- Four fingers pull on this cover each time a pair of pruning shears cuts; hard squeezes reach 600 N.
- Measured from the pivot, with x along the handle and y toward the palm (mm), the aluminium shank runs from a step between about (29, -27) and (32, -4) to near x = 142.
- Shank width and thickness: 11 × 14 at x = 48, 9 × 13 at x = 93, 7 × 12 at x = 120. Its finger side has shallow hollows near x = 71, 93 and 119, and flares outward at the end.
- A spring sits on a 7 mm metal collar at (39.3, -5.2), which must stay uncovered.
- The hand may be wet or gloved, and must not slide off the end.
- Needed: 50,000 a year, in a colour that shows in grass.

The shank already has the hollows that place the fingers, so the cover must not fill them in. An even coat of 1.5 mm keeps them. Soft orange PVC, moulded directly onto the metal, grips the hollows and the flared end, and cannot slide along the handle as a loose sleeve could.

With the coat, the grip is about 14 mm wide and 17 mm thick at x = 48, and thins toward the little finger. The end follows the flare outward to y = -21, which stops a wet hand from slipping off.

The front edge meets the step in the forging at full thickness, so fingers do not catch it. The coat stops at the spring's collar, and the spring's load goes into metal.

The model, in FreeCAD:

```python
"""Finger grip."""

from math import radians, tan

import FreeCAD as App
import Part
from FreeCAD import Vector

DRAFT = 4
COAT, COAT_FROM = 1.5, 0.7  # moulded on instead of dipped
FINGER_RIBS = [
    (28.1, -27.1, 31.5, -3.8, 8.2, 1, 0.65), (30.4, -28.2, 33.2, -5, 8.2, 1, 0.65), (32.6, -28.4, 34.6, -5.7, 8.3, 0.9, 0.65),
    (36, -25.3, 37, -6.1, 8.4, 0.8, 0.65), (40, -21.1, 40, -5.7, 8.5, 0.65), (44, -18.2, 43.5, -4.3, 8.5, 0.6),
    (48, -17.4, 47.5, -3.1, 8.5, 0.55), (54, -17.2, 54, -2, 8.4, 0.5), (62, -16.1, 62, -1, 8.2, 0.45),
    (71, -13.9, 71, -0.2, 8, 0.4), (79, -14.3, 79, 0.1, 8, 0.4), (86, -13.5, 86, 0.2, 8, 0.4),
    (93, -12.1, 93, 0, 8, 0.4), (101, -13.1, 102, -0.6, 8, 0.35), (110, -14.5, 111, -1.8, 7.8, 0.3),
    (119, -14, 121, -3.9, 7.5, 0.3), (126, -15.3, 129.5, -7.1, 7.2, 0.3), (133, -18.3, 137, -10.7, 6.7, 0.3),
    (138, -20.7, 141.5, -13.7, 5.6, 0.2), (140.8, -21.1, 143.5, -16, 3.8, 0.1), (142.9, -19.8, 143.6, -18.5, 1, 0)]
SPRING_FOOT = (39.3, -5.2)
SPRING_LEAN = 7
POST_D, POST_L, COLLAR_D = 4.4, 4, 7


def rib_frame(rib):
    """The middle of a rib, half its width, and the direction across it."""
    outer, inner = Vector(*rib[:2]), Vector(*rib[2:4])
    across = outer - inner
    wide = across.Length / 2
    across.normalize()
    return (outer + inner) * 0.5, wide, across


def lofted(ribs):
    """A smooth body through ribs, whose sides lean in from z = 0 by the draft."""
    wires = []
    for rib in ribs:
        middle, wide, across = rib_frame(rib)
        high, quarters = rib[4], []
        lean = high * tan(radians(DRAFT))
        for out, up, full in ((1, 1, rib[5]), (-1, 1, rib[-1]), (-1, -1, rib[-1]), (1, -1, rib[5])):
            side, corner = 0.41 + 0.5 * full, 0.78 + 0.22 * full
            poles = [(1, 0), (1, side), (corner, corner), (side, 1), (0, 1)][::out * up]
            curve = Part.BezierCurve()
            curve.setPoles(
                [middle + across * (out * u * (wide - lean * v)) + Vector(0, 0, up * v * high) for u, v in poles])
            quarters.append(curve.toShape())
        wires.append(Part.Wire(quarters))
    return Part.makeLoft(wires, True, False, False, 8)


def shank(ribs):
    """The metal inside a grip: one coat smaller all round, and rooted in the head."""
    rails = [[Vector(*rib[k:k + 2]) for rib in ribs] for k in (0, 2)]
    core = []
    for k, rib in enumerate(ribs[:-1]):
        ends = []
        for rail, other in (rails, rails[::-1]):
            along = (rail[k + 1] - rail[k]).normalize()
            if k:
                along = along + (rail[k] - rail[k - 1]).normalize()
            along.normalize()
            turn = 1 if along.cross(other[k] - rail[k]).z > 0 else -1
            inward = Vector(0, 0, turn).cross(along)
            end = rail[k] + (inward if k else inward - along * 0.5) * COAT
            ends += [end.x, end.y]
        core.append((*ends, rib[4] - COAT, *rib[5:]))
    return lofted(core)


def bare_end(ribs):
    """All that lies ahead of a grip: head and coat meet at this drafted step."""
    first, _, across = rib_frame(ribs[0])
    second = rib_frame(ribs[1])[0]
    normal = across.cross(Vector(0, 0, 1))
    along = (normal * normal.dot(second - first)).normalize()
    back = COAT_FROM - 30 * tan(radians(DRAFT))
    outline = [(COAT_FROM, 0), (back, 30), (-150, 30), (-150, -30), (back, -30), (COAT_FROM, 0)]
    start = first - across * 100
    profile = Part.makePolygon([start + along * x + Vector(0, 0, z) for x, z in outline])
    return Part.Face(profile).extrude(across * 200)


ribs = FINGER_RIBS

profile = Part.makePolygon([
    Vector(0, -5), Vector(COLLAR_D / 2, -5), Vector(COLLAR_D / 2, -0.1), Vector(POST_D / 2, 0),
    Vector(POST_D / 2 - 0.5, POST_L), Vector(0, POST_L), Vector(0, -5)])
spring_post = Part.Face(profile).revolve(Vector(0, 0, 0), Vector(0, 1, 0), 360)
collar_rim = [e for e in spring_post.Edges if all(abs(v.Y + 0.1) < 1e-5 for v in e.Vertexes)]
spring_post = spring_post.makeFillet(0.3, collar_rim)
spring_post.Placement = App.Placement(
    Vector(*SPRING_FOOT, 0), App.Rotation(Vector(0, 0, 1), SPRING_LEAN))

result = lofted(ribs).cut(bare_end(ribs)).cut(shank(ribs)).cut(spring_post)
Part.show(result)
```
